Two upright sheets carry the water tanks of a cleaning robot, and this part joins them across the front and carries the electronics. Heights are from the floor. The uprights' outer faces are 312 mm apart; each offers M5 nuts at 300, 570 and 860 mm, 23 mm behind the part's front face. A tank stands 8 mm behind that face.

In front it holds, on the middle line unless noted: a circuit board at 400 mm (M3, 160 × 80 mm and one in the centre), a router at 530 (M4, 116 apart, 20 to the right), a 1.6 kg computer at 715 (M4, 150 × 134), and cameras at 600 and 914 (M4, 72 apart). A third camera (M4, 32 apart) sits at 964 mm, 7 mm behind the front face, and looks forward and 43 degrees up.

The tanks can push sideways with 300 N at 690 mm; the uprights' feet are at 226 mm. 1,500 a year.

A full sheet does both jobs: it stops the uprights from leaning over, and it is the mounting wall. The 300 N acts 464 mm above the feet, so the sheet passes 300 × 464 / 312 = 446 N down each side, about 150 N for each M5 screw. That is light work, and the units set the thickness. In 3 mm steel an M4 thread has four turns, so every unit, or the spacer under it, screws straight into the sheet and needs no nut behind it, where the tank leaves only 5 mm.

It is laser-cut S235, with both sides bent back by 34 mm to wrap round the uprights from outside. The screws then go in from the flanks with the tanks in place. Above 892 mm only two cameras remain, so the sheet narrows to a tongue 104 mm wide, whose bent tip sets the upper camera's angle. Slots beside the units take cable ties. It is zinc plated after tapping.

CAD program (CadQuery, mm):

```python
"""Bulkhead.

z is the height from the floor. The front face lies at y = -286 and looks to -y; +x is the robot's left.
"""

import math
import cadquery as cq

SIDES = (1, -1)  # left, right
SHEET = 3.04
THICK = 6.35
BEND_R = 4
WINDOW_Z = 914
LOW_SLIT_Z = 600
TOP_EYE_Y = -305
TOP_EYE_TILT = 47
STAND_X = 153
FACE_X = STAND_X + SHEET
BULKHEAD_Y = -286
FLANGE_Y = -252
FRONT_BOLT_Y, FRONT_BOLT_Z = -263, (300, 570, 860)

# x, z of the tie bridges; each has a slot on either side
UPRIGHT_TIES = [(40, 295), (115, 315), (-115, 315), (15, 475), (-110, 490), (-110, 620), (135, 470), (135, 630), (128, 830), (53, 560),
                (-138, 460), (-138, 560), (85, 475)]
TURNED_TIES = [(-125, 400), (-78, 474)]

tilt = math.radians(TOP_EYE_TILT)
TOP_CAMERA = cq.Plane(
    origin=(0, TOP_EYE_Y + 35.5 * math.sin(tilt), 988.6 - 35.5 * math.cos(tilt)),
    xDir=(1, 0, 0),
    normal=(0, -math.sin(tilt), math.cos(tilt)),
)


def channel_block(half, floor, radius):
    """A block open to the back, with its two front corners rounded."""
    return (
        cq.Workplane("XY", origin=(0, (floor + FLANGE_Y) / 2, 240))
        .rect(2 * half, FLANGE_Y - floor)
        .extrude(892 - 240)
        .edges("|Z and <Y")
        .fillet(radius)
    )


# U-shaped wall
inner_y = BULKHEAD_Y + SHEET
wall = channel_block(FACE_X + SHEET, BULKHEAD_Y, BEND_R + SHEET).cut(channel_block(FACE_X, inner_y, BEND_R))

# Bent tab for the top camera
outer_tip = TOP_CAMERA.toWorldCoords((0, 10, 0))
inner_tip = TOP_CAMERA.toWorldCoords((0, 10, -SHEET))
outer_bend_z = outer_tip.z - (outer_tip.y - BULKHEAD_Y) * math.tan(tilt)
inner_bend_z = inner_tip.z - (inner_tip.y - inner_y) * math.tan(tilt)
tab = (
    cq.Workplane("YZ")
    .polyline([
        (BULKHEAD_Y, 880),
        (BULKHEAD_Y, outer_bend_z),
        (outer_tip.y, outer_tip.z),
        (inner_tip.y, inner_tip.z),
        (inner_y, inner_bend_z),
        (inner_y, 880),
    ])
    .close()
    .extrude(52, both=True)
    .edges(cq.selectors.NearestToPointSelector((0, BULKHEAD_Y, outer_bend_z)))
    .fillet(BEND_R + SHEET)
    .edges(cq.selectors.NearestToPointSelector((0, inner_y, inner_bend_z)))
    .fillet(BEND_R)
)
wall = wall.union(tab)

# Bolt holes through both flanges
wall = wall.cut(
    cq.Workplane("YZ")
    .pushPoints([(FRONT_BOLT_Y, z) for z in FRONT_BOLT_Z])
    .circle(5.5 / 2)
    .extrude(FACE_X + 2 * SHEET, both=True)
)

# Camera holes
front = cq.Workplane("XZ", origin=(0, BULKHEAD_Y, 0))
wall = wall.cut(
    front.pushPoints([(s * 36, z) for s in SIDES for z in (WINDOW_Z, LOW_SLIT_Z)]).circle(4 / 2).extrude(-THICK)
)
wall = wall.cut(cq.Workplane(TOP_CAMERA).pushPoints([(s * 16, 0) for s in SIDES]).circle(4 / 2).extrude(-SHEET))

# Controller board holes
wall = wall.cut(
    front.pushPoints([(0, 400)] + [(i * 80, 400 + j * 40) for i in SIDES for j in SIDES]).circle(3 / 2).extrude(-THICK)
)

# Tapped holes for the computer and the router
computer = [(i * 75, 715 + j * 67) for i in SIDES for j in SIDES]
router = [(-20 + i * 58, 530) for i in SIDES]
wall = wall.cut(front.pushPoints(computer + router).circle(4 / 2).extrude(-THICK))

# Slots beside the tie bridges
wall = wall.cut(
    front.pushPoints([(x + s * 6.5, z) for x, z in UPRIGHT_TIES for s in SIDES]).slot2D(9, 4, 90).extrude(-THICK)
)
wall = wall.cut(
    front.pushPoints([(x, z + s * 6.5) for x, z in TURNED_TIES for s in SIDES]).slot2D(9, 4).extrude(-THICK)
)

result = wall
```
